- One of two folding blades on the lower rotor of a 28 g indoor toy, turning anticlockwise seen from above.
- Datum: the fold pivot, a 1.8 mm post 9.5 mm from the mast; x outward, y toward the leading edge.
- The root lies in a slot 1.75 mm high. A wall stands 3 mm inboard of the pivot.
- A 2 mm stop post at (4.2, -2.3) pushes the blade up to speed. It must be able to swing back 10° to the post, and forward about 90°.
- The packed rotor may be 160 mm across.
- Speed: 2,900 rpm in hover, 3,400 rpm at most. Each blade then lifts up to 0.09 N.
- It will hit fingers, walls and floors, and must not break or cut.
- One million a year.

Polypropylene bends and recovers where a stiffer plastic would snap, and it is light. The blade is 65.5 mm long from its pivot, for a 150 mm rotor that leaves room in the pack.

The skin is 0.85 mm thick and cambered, which stiffens it and adds lift. It is about 16 mm wide at the shoulder and 9 mm at the tip, with the pitch easing from about 19° to 15° as the speed rises outward. The corners are rounded, up to 7 mm at the leading tip, for the sake of fingers.

The root is a flat tongue, 1.55 mm thick in the 1.75 mm slot, with a 2 mm hole. At 3,400 rpm 0.6 g at 40 mm pulls with 0.0006 x 0.04 x 356² = 3 N. Beside the hole, over (5.6 - 2) x 1.55 = 5.6 mm², that is only 0.5 MPa. The neck just outside it is narrower: 3.3 x 1.55 = 5.1 mm², or 0.6 MPa. The pull also runs about 1.4 mm to one side of the neck's middle, and so bends it with 3 x 1.4 / (1.55 x 3.3² / 6) = 1.5 MPa more. Together that is about 2 MPa, where polypropylene yields at about 30. The neck's trailing edge is set so that it meets the stop post at 10° of lag.

CAD program (CadQuery, mm):

```python
"""Lower blade."""

from math import cos, radians, sin
import cadquery as cq

SWING = 0.2  # on the diameter, moulding in moulding
END_PLAY = 0.1
PLATE_TOP = -0.5
SEAM_Z = 1.25
PIVOT_R = 9.5
PIVOT_D = 1.8
HOLDER_W = 5.6
STOP_AT = (4.2, -2.3)
STOP_D = 2
ROTOR_D = 150
BLADE_L = ROTOR_D / 2 - PIVOT_R
ROOT_T = SEAM_Z - PLATE_TOP - 2 * END_PLAY
BLADE_LAG = 10
NECK_Y = STOP_AT[1] * cos(radians(BLADE_LAG)) + STOP_AT[0] * sin(radians(BLADE_LAG)) + STOP_D / 2
BLADE_PLAN = [(7.4, NECK_Y, 3), (14.2, -11.8, 4), (BLADE_L, -6, 1.5), (BLADE_L, 3.2, 7), (5.8, 4.6, 2), (3.6, HOLDER_W / 2, 1.5)]  # x, y, corner radius
BLADE_Y = (8, 0, -16)
BLADE_ROWS = [(-8, (0, 0, 0), ROOT_T), (3.7, (0, 0, 0), ROOT_T), (5.8, (3.4, 0.3, -7), 1.1), (8.2, (2.2, 1.7, -6.5), 0.85), (72, (1.6, 1.3, -7.2), 0.85)]  # x, heights at BLADE_Y, thickness


def blade_sheet(top, bottom):
    """The cambered skin that a blade is cut from; top and bottom give each face's offset from the thickness."""
    sections = []
    for x, heights, thickness in BLADE_ROWS:
        upper, lower = ([(y, z + face(thickness)) for y, z in zip(BLADE_Y, heights)] for face in (top, bottom))
        section = cq.Workplane("YZ", origin=(x, 0, 0)).moveTo(*upper[0])
        if any(heights):
            section = section.threePointArc(upper[1], upper[2]).lineTo(*lower[2]).threePointArc(lower[1], lower[0])
        else:
            section = section.lineTo(*upper[2]).lineTo(*lower[2]).lineTo(*lower[0])
        sections.append(section.close().val())
    return cq.Workplane(obj=cq.Solid.makeLoft(sections, True))


def make_lower_blade():
    corners = [(0, NECK_Y), *[(x, y) for x, y, _ in BLADE_PLAN], (0, HOLDER_W / 2)]
    plan = cq.Sketch().polygon([*corners, corners[0]])
    for x, y, radius in BLADE_PLAN:
        plan = plan.reset().vertices(cq.selectors.NearestToPointSelector((x, y, 0))).fillet(radius)
    plan = plan.reset()

    base = cq.Workplane("XY", origin=(0, 0, -10))
    return (
        base.placeSketch(plan)
        .extrude(20)
        .union(cq.Workplane("XY", origin=(0, 0, -10)).circle(HOLDER_W / 2).extrude(20))
        .cut(cq.Workplane("XY", origin=(0, 0, -10)).circle((PIVOT_D + SWING) / 2).extrude(20))
        .intersect(blade_sheet(lambda t: t / 2, lambda t: -t / 2))
    )


result = make_lower_blade()
```
